The head of a cut-off saw swings 58 degrees on this shaft, between two welded steel ears. Distances run from the inner face of the near ear.

- The ears are painted and 4 mm thick, with inner faces at 0 and 118 mm. The near one has a 10.1 mm hole, the far one a reamed 20 mm hole.
- The arm's two hubs are bored 16 mm and span 1.5 to 15 and 103 to 115 mm.
- A nylon washer, 17 mm in the bore, 30 mm outside and 1.5 mm thick, lies between the near ear and the near hub.
- A disc spring, bore 16.3 mm, lies against the far hub. It must be held at a height of 1.2 mm, which gives some 650 N and removes the arm's side play.
- Outside the near ear come a 2.5 mm washer and an M10 lock nut 11.4 mm high.

The shaft can enter only from the far side. When the head springs up against its stop, the far hub takes about 3 kN sideways. The shaft also carries the earth from head to base. We build 60,000 saws a year.

Two jobs settle the shape: fixing the shaft to the near ear, and setting the disc spring's height without any adjustment.

An M10 stud, 21 mm long, passes through the near ear, and the nut draws the shoulder tight against it. The journal is then 116.2 mm long. Its far end steps up to a 20 mm head, which stops 1.2 mm from the hub and so squeezes the disc spring by the right amount. The head is 9 mm long, lies in the far ear and projects 3.2 mm beyond it. A hexagon socket, 8 mm across and 5 mm deep, holds the shaft while the nut is tightened.

Journal and head are ground 0.06 mm under their holes. The stop's 3 kN acts 11 mm from the middle of the far ear: 33 Nm, or 83 MPa in the journal. Bolt steel 23MnB4 hardened to 34 HRC takes that easily. Cold heading with a rolled thread suits 60,000 a year. The thin black finish leaves metal contact for the earth, but the paint on the near ear would break it. That ear's inner face must be masked 16 mm across, round the stud's hole, before painting, so that the shoulder seats on bare steel. The far ear's hole must be plugged too, as paint would take up the head's 0.06 mm of play.

The part in CadQuery (millimetres):

```python
"""Pivot shaft. Its nut draws the shoulder to the near ear; its head then squeezes the disc spring, which takes up the side play, brakes the rising head and carries the earth to the base."""

import math

import cadquery as cq

PLATE_T = 4
PIVOT_Y = -15
PIVOT_D = 16
PIVOT_PLAY = 0.06
PIVOT_HEAD = 20
PIVOT_HEAD_L = 9
PIVOT_SOCKET = (8, 5)
PIVOT_STUD = 21
PIVOT_SHIM, DISC_SPRING = (17, 30, 1.5), (16.3, 31.5, 0.8, 1.2)  # bore, outside, thickness, and the DIN 2093 disc's fitted height
BRACKET_W = 126
HEAD_Y = -30
HUB_GAP = 3
FORK_MIDDLE = HEAD_Y - PIVOT_Y
EARS = [FORK_MIDDLE + s * (BRACKET_W / 2 - PLATE_T) for s in (1, -1)]  # inner faces of the bracket
HUBS = [EARS[0] - PIVOT_SHIM[2], EARS[1] + HUB_GAP]

PIVOT_L = EARS[0] - HUBS[1] + DISC_SPRING[3]


def pivot_shaft_profile(stud=10):
    """The shoulder lies on z = 0."""
    r, head, end = (PIVOT_D - PIVOT_PLAY) / 2, (PIVOT_HEAD - PIVOT_PLAY) / 2, PIVOT_L + PIVOT_HEAD_L
    return [(0, -PIVOT_STUD), (stud / 2 - 0.7, -PIVOT_STUD), (stud / 2, 0.7 - PIVOT_STUD), (stud / 2, 0), (r - 0.7, 0), (r, 0.7), (r, PIVOT_L), (head, PIVOT_L), (head, end - 0.7), (head - 0.7, end), (0, end)]


shaft = cq.Workplane("XZ").polyline(pivot_shaft_profile()).close().revolve(360, (0, 0), (0, 1))
socket = (
    cq.Workplane("XY", origin=(0, 0, PIVOT_L + PIVOT_HEAD_L))
    .polygon(6, PIVOT_SOCKET[0] / math.cos(math.pi / 6))
    .extrude(-PIVOT_SOCKET[1])
)

result = shaft.cut(socket)
```
